Inside the entrance wall of an outdoor cat house, an upright piece takes the pull of a step bracket so that the 9 mm wall boards, which swell and shrink, carry none of it. Heights are from the ground: it ties to 18 mm thick rails at 74 to 104 and 397 to 427 mm, whose inner faces stand 4.5 mm proud of the boards, and the bracket's two screw axes are at 332 and 361 mm for the upper step, or at 140 and 169 mm for the lower step at the wall's other end. Those axes lie 8.25 mm from the corner post's inner edge, the piece must keep to the room side of that edge, and the bracket brings a turning load of 15 N·m; each house needs two, 4,000 a year.

The screw heights mirror each other about 250.5 mm, midway between the rails. One piece can therefore serve both steps, turned end for end.

It is a 30 x 15 mm spruce strip, 353 mm long, sawn and painted. Each end is cut back 4.5 mm over 30.5 mm, so it laps onto the rail while the middle touches the boards. One 3 x 25 screw in each lap goes about 14 mm into the rail. The laps' screws are 325 mm apart, so 15 N·m pulls one of them with only 46 N, and the strip bends to about 9 MPa.

The step screws, 3.5 x 50, are countersunk 8.25 mm to one side of the centre line. This lets the full 30 mm width stand 1.5 mm clear of the post's edge. The lap screws are 8.25 mm to the other side.

The part in FreeCAD (millimetres):

```python
"""Backing batten, as it stands behind the upper step.

x runs up, from the strip's middle at 250.5 mm above the ground; +y points to the corner post and +z into the room.
"""

import FreeCAD as App
import Part
from FreeCAD import Vector

depth = 515
frame_w, frame_t = 30, 18
bottom_z = 74
middle_z = 397
groove_d = 8
end_play = 0.5
head_d = 10
slat_t = 9
step_z = (391, 199)
step_w = 226
bracket_t = 15
backing_t, step_screw_drop = 15, (21, 50)  # battens inside the wall, lapped onto both rails, take the step screws
trim_screw = (3, 25)
long_screw = (3.5, 50)
clear_d = {3: 3.5, 3.5: 4}
middle_core = (frame_w + head_d - groove_d) / 2  # above a middle rail's underside, half way between its grooves
side_span = depth - 2 * frame_w
bracket_x = (step_w - bracket_t) / 2
step_screw_z = [step_z[0] - slat_t - drop for drop in step_screw_drop]
slat_face = (frame_t - slat_t) / 2
backing_l, backing_z = middle_z + frame_w - bottom_z, (middle_z + bottom_z + frame_w) / 2
backing_y = side_span / 4 - bracket_x
lap_l = frame_w + end_play
lap_screw_x = middle_z + middle_core - backing_z

step_sides = [1]
lap_y = -backing_y


def screw_hole(x, y, screw_d):
    """Clearance hole through the batten with a 90 degree countersink in the +z face."""
    hole = Part.makeCylinder(clear_d[screw_d] / 2, backing_t, Vector(x, y, -backing_t / 2))
    sink = Part.makeCone(0, screw_d, screw_d, Vector(x, y, backing_t / 2 - screw_d))
    return hole.fuse(sink)


laps = [
    Part.makeBox(
        2 * lap_l,
        frame_w,
        2 * slat_face,
        Vector(s * backing_l / 2 - lap_l, -frame_w / 2, -backing_t / 2 - slat_face),
    )
    for s in (-1, 1)
]
step_holes = [
    screw_hole(s * (z - backing_z), s * backing_y, long_screw[0]) for s in step_sides for z in step_screw_z
]
lap_holes = [screw_hole(s * lap_screw_x, lap_y, trim_screw[0]) for s in (-1, 1)]

result = Part.makeBox(backing_l, frame_w, backing_t, Vector(-backing_l / 2, -frame_w / 2, -backing_t / 2))
for tool in laps + step_holes + lap_holes:
    result = result.cut(tool)

Part.show(result)
```
